Two identical racks, each its own piston, turn an indexing table and bring its drive back. Distances are from the pinion's axis, forwards positive. The bore is 50 mm, its centreline 68 mm beside that axis. The front face travels from +89.9 to +116.1; a switch senses it 23 mm from the bore's centreline. Behind one rack a limit pin ends at −91.6.

The pinion has 40 teeth, module 2.5, 20°; at mid-stroke a tooth points squarely at the rack. Its room opens the bore from +32 to −32. Air at up to 8 bar acts only from behind. Seal: U-cup 40 x 50 x 7. Guides: split rings 50 x 47 x 9.5.

The front takes a 25.8 mm insert, absorber or stop pin, from 4.3 to 75 mm behind the face, held by a 26 mm circlip. Overloads put 4,000 N on the teeth, over 25 mm of width. A stroke each way every four seconds, two shifts; 1,000 a year.

Piston and rack are one bar of C45, turned to 49.5 mm, with the teeth cut and then hardened for wear. Acetal guide rings keep the steel off the 50 mm bore.

The seal must never cross the pinion's opening. With the rack fully forward, the rear guide ring starts 35.9 mm behind the pinion's axis, 4 mm past the opening, and the U-cup lies behind that. The resulting 180 mm length stays 1.5 mm short of the limit pin.

The pitch line is 18 mm from the rack's centre. Eleven tooth gaps lie in a flat 92 mm long. Over the whole stroke the pinion's tips need 43 mm each side of its middle, and the flat gives 46. At 4,000 N a tooth sees about 4,000 / (25 × 2.5 × 0.48) = 133 MPa.

The 26 mm socket is 75 mm deep and ends before the first tooth that carries load, as only 1.9 mm of wall is left under the gaps above it. The front edge is broken by just 0.3 mm, to leave the switch a full target.

The model, in CadQuery:

```python
"""Rack. z runs backwards from its front face, on the bore's centreline; x points to the pinion."""

from math import radians, tan
import cadquery as cq

BAND_T = 1.5
BAND_GROOVE = 9.7
MODULE = 2.5
TEETH = 40
PRESSURE_ANGLE = 20
PITCH_R, TOOTH_PITCH = MODULE * TEETH / 2, radians(180) * MODULE
RACK_X = 68
BORE_D, RACK_D, RACK_L, RACK_MID, RACK_GAPS, RACK_FLAT = 50, 49.5, 180, 103, 11, 92
RACK_PITCH_X = RACK_X - PITCH_R
CUP_D, CUP_W, CUP_Z = 40, 7.5, RACK_L - 15.5  # for a U-cup 40 x 50 x 7
RACK_BANDS, RACK_EDGE = (8, 152), 0.3  # guide rings keep the steel off the bore; the front face is a sensor's target
SOCKET_D, SOCKET_L, SOCKET_GROOVE = 26, 75, (27.2, 3, 1.3)  # DIN 472 26


def turned(*profile):
    """A body of revolution about z from (radius, z) corners."""
    return cq.Workplane("XZ").polyline(profile).close().revolve(360, (0, 0, 0), (0, 1, 0))


def tube(inner, outer, z0, z1):
    return turned((inner / 2, z0), (outer / 2, z0), (outer / 2, z1), (inner / 2, z1))


r, slope = RACK_D / 2, tan(radians(PRESSURE_ANGLE))
tip, root, half = RACK_PITCH_X + MODULE, RACK_PITCH_X - 1.25 * MODULE, TOOTH_PITCH / 4
groove_d, groove_z, groove_w = SOCKET_GROOVE

rack = turned((0, 0), (r - RACK_EDGE, 0), (r, RACK_EDGE), (r, RACK_L - 2), (r - 1, RACK_L), (0, RACK_L))
rack = rack.cut(tube(CUP_D, BORE_D, CUP_Z, CUP_Z + CUP_W))
for z in RACK_BANDS:
    rack = rack.cut(tube(BORE_D - 2 * BAND_T, BORE_D, z, z + BAND_GROOVE))
rack = rack.cut(cq.Workplane("XY").circle(SOCKET_D / 2).extrude(SOCKET_L))
rack = rack.cut(tube(0, groove_d, groove_z, groove_z + groove_w))

flat = cq.Workplane("XY", origin=(tip, 0, RACK_MID)).box(r, 2 * r, RACK_FLAT, centered=(False, True, True))
rack = rack.cut(flat)

gap = (
    cq.Workplane("XZ")
    .polyline([
        (root, -half + 1.25 * MODULE * slope),
        (tip, -half - MODULE * slope),
        (tip, half + MODULE * slope),
        (root, half - 1.25 * MODULE * slope),
    ])
    .close()
    .extrude(r, both=True)
    .edges("|Y").edges("<X")
    .fillet(0.5)
)
for i in range(RACK_GAPS):
    rack = rack.cut(gap.translate((0, 0, RACK_MID + (i - (RACK_GAPS - 1) / 2) * TOOTH_PITCH)))

result = rack
```
